Two of the four propellers on our racing quadcopter turn anticlockwise, seen from above, and lift upward. Please design that hand; 6,000 a year for new aircraft.

Class rules fix 76.2 mm diameter and 76.2 mm pitch. The motor offers a flat seat of 8.2 mm, a 1.49 mm shaft that stands 4.2 mm above it, and two M2 threads 5 mm apart, one each side of the shaft. The screws are M2 × 8 with 3.8 mm heads, and may enter the motor by 2.9 mm at most.

We count on 2.3 N of thrust at 34,000 rpm for 19 mN·m. Unloaded, the motor could reach 49,950 rpm. Pupils hit gates and floors with it, so it should bend before it shatters. Our moulds fill no edge under 0.5 mm.

It should bend rather than shatter, so it is moulded in nylon PA6. Diameter is fixed, so blade area has to come from the number and width of blades: there are three, about 11 mm wide, seen from above, at 17 mm radius.

Pitch is set at the tip, where the blade stands at 17.5 degrees: 2π × 38.5 × tan 17.5° = 76 mm. Further in it steepens to 25 degrees at 17 mm radius, less than constant pitch would ask, and flattens again toward the hub.

The section is a cambered aerofoil with a round nose. It thins from 2.4 mm in the hub to 0.7 mm at the tip. The trailing edge is 0.6 mm high along the axis, because it is thinner across the blade: at 17 mm radius its underside slopes at about 32 degrees, which leaves 0.6 × cos 32° = 0.51 mm, and the moulds fill no less than 0.5 mm. An edge 0.5 mm high would leave only 0.5 × cos 32° = 0.42 mm. Even a blade of constant section would see only 1,130 × 5,231² × 0.0381² / 2 = 22 MPa at 49,950 rpm.

The hub is 9.6 mm wide at its foot and 9.4 mm at its top, which carries both screw heads, and has 1 degree of draft. At 5.5 mm tall it lets the screws enter the motor by 2.5 mm.

CAD program (CadQuery, mm):

```python
"""Propeller CCW."""

from math import radians, sqrt, tan
import cadquery as cq

PROP_D, BLADES, HUB_D, HUB_H, HUB_DRAFT, PROP_SCREW_PITCH, HUB_BORE, HUB_HOLE = 76.2, 3, 9.6, 5.5, 1, 5, 1.5, 2.1
BLADE_ROWS = [(3, 2.2, -2.6, 2, 12, 2.4), (5.5, 3.6, -3.7, 1.4, 18, 1.9), (8, 4.9, -4.7, 0.8, 22, 1.55), (12, 5.8, -5.3, 0.5, 24, 1.3),
              (17, 6.1, -5.1, 0.4, 25, 1.15), (22, 5.9, -4.5, 0.4, 24, 1), (27, 5.2, -3.8, 0.4, 23, 0.9), (32, 4.1, -3.2, 0.4, 21, 0.8),
              (35.5, 3.1, -2.7, 0.4, 19, 0.75), (38.5, 2, -2.3, 0.4, 17.5, 0.7)]  # radius, leading edge, trailing edge and its height, blade angle, thickness
CAMBER, TIP_R = 0.05, 4
TRAILING_T = 0.6  # height of the trailing edge along z; across the sloping blade it is thinner, but still over 0.5
PROP_SCREWS = [(0, -PROP_SCREW_PITCH / 2), (0, PROP_SCREW_PITCH / 2)]
CHORD_STEPS = (0, 0.02, 0.1, 0.3, 0.5, 0.75, 1)  # from the leading edge
FULLNESS = (0, 0.39, 0.78, 1, 0.88, 0.52, 0)  # of a four-digit NACA section


def camber_line(row, hand, steps=CHORD_STEPS):
    r, lead, trail, height, angle, _ = row
    chord = lead - trail
    return [cq.Vector(r, hand * (lead - chord * u), height + chord * ((1 - u) * tan(radians(angle)) + 4 * CAMBER * u * (1 - u))) for u in steps]


def blade_section(row, hand):
    """One curve from the trailing edge over the back, round the nose and along the face."""
    halves = [cq.Vector(0, 0, (u * TRAILING_T + (row[5] - u * TRAILING_T) * full) / 2) for u, full in zip(CHORD_STEPS, FULLNESS)]
    back, face = ([p + h * side for p, h in zip(camber_line(row, hand), halves)] for side in (1, -1))
    steps = [sqrt(u) for u in CHORD_STEPS]
    curve = cq.Edge.makeSpline(back[:0:-1] + face, parameters=[-u for u in steps[:0:-1]] + steps)
    return cq.Wire.assembleEdges([curve, cq.Edge.makeLine(face[-1], back[-1])])


hand = 1

tip, lead = PROP_D / 2 - 0.1, BLADE_ROWS[-2][1] + 0.2
corner_x, corner_y = tip - TIP_R, lead - TIP_R + 0.4
corner = (  # the tip is cut to the disc, and its leading corner rounded
    cq.Workplane("XY", origin=(0, 0, -1))
    .moveTo(tip, -hand * 2 * TIP_R)
    .lineTo(tip, hand * corner_y)
    .tangentArcPoint((corner_x, hand * (corner_y + TIP_R)), relative=False)
    .lineTo(corner_x, hand * (corner_y + 3 * TIP_R))
    .lineTo(corner_x + 3 * TIP_R, hand * (corner_y + 3 * TIP_R))
    .lineTo(corner_x + 3 * TIP_R, -hand * 2 * TIP_R)
    .close()
    .extrude(2 * HUB_H)
)
blade = cq.Workplane(obj=cq.Solid.makeLoft([blade_section(row, hand) for row in BLADE_ROWS])).cut(corner)

hub = cq.Solid.makeCone(HUB_D / 2, HUB_D / 2 - HUB_H * tan(radians(HUB_DRAFT)), HUB_H)
p = cq.Workplane(obj=hub).faces(">Z").edges().fillet(0.3)
for i in range(BLADES):
    p = p.union(blade.rotate((0, 0, 0), (0, 0, 1), i * 360 / BLADES))

result = (
    p.faces("<Z")
    .workplane(origin=(0, 0, 0))
    .hole(HUB_BORE)
    .pushPoints(PROP_SCREWS)
    .hole(HUB_HOLE)
)
```
